- Ties the two ends of a cleanroom cart together lengthwise: twice behind a shelf, once low in front.
- Datum: the middle of the member's axis. Vertical uprights, 25 mm in diameter, have their axes at 400 mm on each side.
- Behind a shelf, a 10 mm support rod hangs from its underside at 173 mm on each side of the middle. Allow 100 N at each. Separately, a shove against a stuck wheel bends one end with up to 108 Nm.
- A partition rod, 9 mm in diameter, stands on top at the middle in all three places. Other rods stand on top at 322 mm each side, and in front also at 24 mm.
- Sag at full load: 2 mm at most.
- It is wiped wet, and the finished cart is dipped in acid, so its inside must end up sealed.
- 900 a year, three to a cart.

One piece serves all three places if its ends and its top are the same everywhere, so it is symmetrical about its middle.

- Sawn 304 tube, 25 x 1.5 mm, 788 mm long. Two loads of 100 N, 227 mm from the supports, give 22.7 Nm, or 37 MPa. The sag is about 1.1 mm with free ends. The shove's 108 Nm gives 176 MPa, against 205 MPa for welded 304.
- Both ends are coped to 25 mm to sit on the uprights. The tube stops 6 mm from each upright's axis; cut to the axis, a saddle between equal tubes would run out to feather edges that burn away in welding.
- Once both ends are welded, the tube is closed and its hot air would blow through the last of the weld. A 3 mm hole on top at the middle lets it out. The partition's 9 mm foot is welded over the hole and seals it before the acid.

The part in FreeCAD (millimetres):

```python
"""Stretcher."""

import FreeCAD as App
import Part
from FreeCAD import Vector

SPAN = 800
TUBE = 25
WALL = 1.5
X = SPAN / 2
EAR = 6  # a coped tube ends this far from the axis of the tube that it sits on
VENT = 3  # lets the hot air out of a closed tube, until the piece that is welded over it seals it
R = TUBE / 2
STRETCHER_VENT = Vector(0, 0, R)


def straight(placement, d, length, wall=0):
    """Sawn rod or tube, standing on a plane."""
    part = Part.makeCylinder(d / 2, length)
    if wall:
        part = part.cut(Part.makeCylinder(d / 2 - wall, length))
    return part.transformed(placement.toMatrix())


# local x along y, local z along x
along_x = App.Placement(Vector(EAR - X, 0, 0), App.Rotation(Vector(1, 1, 1), 120))
stretcher = straight(along_x, TUBE, SPAN - 2 * EAR, WALL)

cope = Part.makeCylinder(R, 2 * TUBE, Vector(X, 0, -TUBE))  # copes
stretcher = stretcher.cut(cope)
stretcher = stretcher.cut(cope.rotated(Vector(0, 0, 0), Vector(0, 0, 1), 180))

vent = Part.makeCylinder(VENT / 2, 4 * WALL, STRETCHER_VENT - Vector(0, 0, 2 * WALL))
stretcher = stretcher.cut(vent)

result = stretcher.removeSplitter()
Part.show(result)
```
